- Carries and steers one rail of a sliding conveyor carriage, stroke 400, running dry.
- Datum: side plate's inner face (y 0, inboard positive), rail's underside (z 0), front legs' line (x 0, tail positive).
- Rail: 10 thick, 60 high, outer face at y 10. Its rear end is at x 421 when out and 821 when in; the front overhangs.
- Flanged steel sleeves, 14 mm, 18 long, at (x, z): 73, -43; then 477, 620, 763 and 906, all -54. Their flanges, 20 x 5, face inboard and must not stand proud.
- Plain 14 mm sleeve at 334, -54.
- Two 12 mm sleeves at 173 and 253, z -49.
- A sheet guard begins at z -69.5.
- Load: about 500 N down at the front end.
- 80 °C washes; plastic may grow 1% in length.
- 30 a year.

Dry sliding in a wash area points to UHMW polyethylene, routed from sheet with every recess on the inboard face.

The guide is 18 mm thick, the length of the sleeves, so the rail bears on it over 8 mm of its width. It runs from x -10 to 930, past the rail's end in both positions. If the 500 N rests on the first 50 mm, the pressure is 500 / (8 x 50) = 1.25 N/mm², which this plastic takes. The body is 68 mm deep and stops 1.5 mm above the guard.

Along the side plate a lip stands 6 mm up. It is 9.4 thick, which leaves the rail 0.6 mm of side play.

The plain sleeve at x 334 sits in a round hole and fixes the guide lengthwise. All other holes are slots, longer with distance: at x 906 the guide moves 5.7 mm and has 7. Recesses 5.3 deep let it slide under the flanges.

The model, in CadQuery:

```python
"""Far guide. Unlike the datum's, y is negative inboard here; x and z of the finished guide are the datum's."""

import math
import cadquery as cq

SIDES = (-1, 1)
PLATE = 5
PLAY = 0.3  # running play of plastic guides and bushes
SLIP = 0.2  # play of a pin or spigot in a cut hole
GROWTH, SLOT_SPARE = 0.01, 0.5  # in an 80 C wash it outgrows steel by this share of its length; what a slot has left then
SIDE_Y = 385
INNER_Y = SIDE_Y - PLATE
SLIDE_Y = 370
SLIDE_Z = 1076
SLIDE_PLAY = 0.6
GUIDE_T, GUIDE_LIP, GUIDE_LIP_T = 18, 6, INNER_Y - SLIDE_Y - SLIDE_PLAY
LOWER_GUIDE_X = (-10, 930)
LOWER_GUIDE_Z = 1008
GUIDE_BOLTS = [(73, 1033), *((477 + 143 * k, 1022) for k in range(4))]
GUIDE_FLANGE, GUIDE_POCKET = (20, 5), 21  # of the sleeve on each guide bolt, and the width of its recess
CARRIAGE_STOP = (334, 1022)  # its sleeve is the guide's fixed point
SLEEVE_D = 14  # steel sleeves take the pull of screws through polyethylene
DRIVE = (205, 977)
NIP_X = 213
NIP_H = 66
NIP_ROOF = DRIVE[1] + NIP_H / 2
NIP_BOLT_PITCH = 80
NIP_BOLT_RISE = 17
HOOD_BOLTS = [(NIP_X + way * NIP_BOLT_PITCH / 2, NIP_ROOF + NIP_BOLT_RISE) for way in SIDES]


def side_view(y=0):
    """A workplane in the machine's x and z, at the guide's y."""
    return cq.Workplane("XZ", origin=(0, y, -SLIDE_Z))


def growth_room(x, fixed):
    """How much longer than its sleeve the slot at x is, in a polyethylene part that is fixed at that place."""
    return 2 * math.ceil(GROWTH * abs(x - fixed) + SLOT_SPARE)


def growth_slots(places, fixed, width):
    """Slots along x round things of that width."""
    slots = cq.Sketch()
    for x, z in places:
        slots = slots.push([(x, z)]).slot(growth_room(x, fixed), width).reset()
    return slots


profile = [
    (-GUIDE_T, LOWER_GUIDE_Z - SLIDE_Z),
    (0, LOWER_GUIDE_Z - SLIDE_Z),
    (0, GUIDE_LIP),
    (-GUIDE_LIP_T, GUIDE_LIP),
    (-GUIDE_LIP_T, 0),
    (-GUIDE_T, 0),
]
guide = (
    cq.Workplane("YZ")
    .workplane(offset=LOWER_GUIDE_X[0])
    .polyline(profile)
    .close()
    .extrude(LOWER_GUIDE_X[1] - LOWER_GUIDE_X[0])
)

stop_hole = side_view().moveTo(*CARRIAGE_STOP).circle(SLEEVE_D / 2).extrude(GUIDE_T)
bolt_slots = (
    side_view()
    .placeSketch(growth_slots(GUIDE_BOLTS + HOOD_BOLTS, CARRIAGE_STOP[0], SLEEVE_D + SLIP))
    .extrude(GUIDE_T)
)
pockets = (
    side_view(-GUIDE_T)
    .placeSketch(growth_slots(GUIDE_BOLTS, CARRIAGE_STOP[0], GUIDE_POCKET))
    .extrude(-(GUIDE_FLANGE[1] + PLAY))
)

result = guide.cut(stop_hole).cut(bolt_slots).cut(pockets)
```
